Scale and chips from a gas cylinder must not reach the small nozzle of a regulator. This piece catches them just before it.

- Place: a round well, 6.3 mm in diameter, with a ledge that narrows it to 5.4 mm. Gas comes up from below the ledge.
- Hold back particles of 1 mm and more.
- Free area at least 4.5 mm², so that the filter does not throttle the nozzle.
- A spring stands on its middle, 3.4 mm outside and 2.9 mm inside, and presses with 0.3 to 0.45 N. Its end coil may cover part of the openings.
- A moving needle comes down to 1.5 mm above the ledge.
- Propane, butane and some moisture, −20 to +50 °C.
- Yearly need: 300,000.

The piece is a flat strainer that also serves as a spring seat. I make it from 0.3 mm brass C260, perforated in three strokes of a progressive die and then blanked; at this volume a die is justified.

It has 19 holes of 0.7 mm, which stop 1 mm particles. Together they open 7.3 mm². The spring's end coil covers at most 2.5 mm² of that, so at least 4.8 mm² remains.

The holes are more than twice the sheet's thickness, which keeps the punches sturdy. At 1.15 mm pitch the bridges are 0.45 mm wide.

The outside is 6.2 mm for the 6.3 mm well. The outermost holes end at 5.3 mm diameter, just inside the ledge, so none is blocked and a plain rim rests on the metal.

The model, in CadQuery:

```python
"""Filter."""

from math import radians, sin
import cadquery as cq

FILTER_D = 6.2
FILTER_T = 0.3
FILTER_HOLE = 0.7
FILTER_PITCH = 1.15
FILTER_CELLS = [(i, j) for i in range(-2, 3) for j in range(-2, 3) if abs(i + j) <= 2]
FILTER_HOLES = [(FILTER_PITCH * (i + j / 2), FILTER_PITCH * j * sin(radians(60))) for i, j in FILTER_CELLS]

strainer = (
    cq.Workplane("XY")
    .circle(FILTER_D / 2)
    .extrude(FILTER_T)
    .pushPoints(FILTER_HOLES)
    .circle(FILTER_HOLE / 2)
    .cutThruAll()
)

result = strainer
```
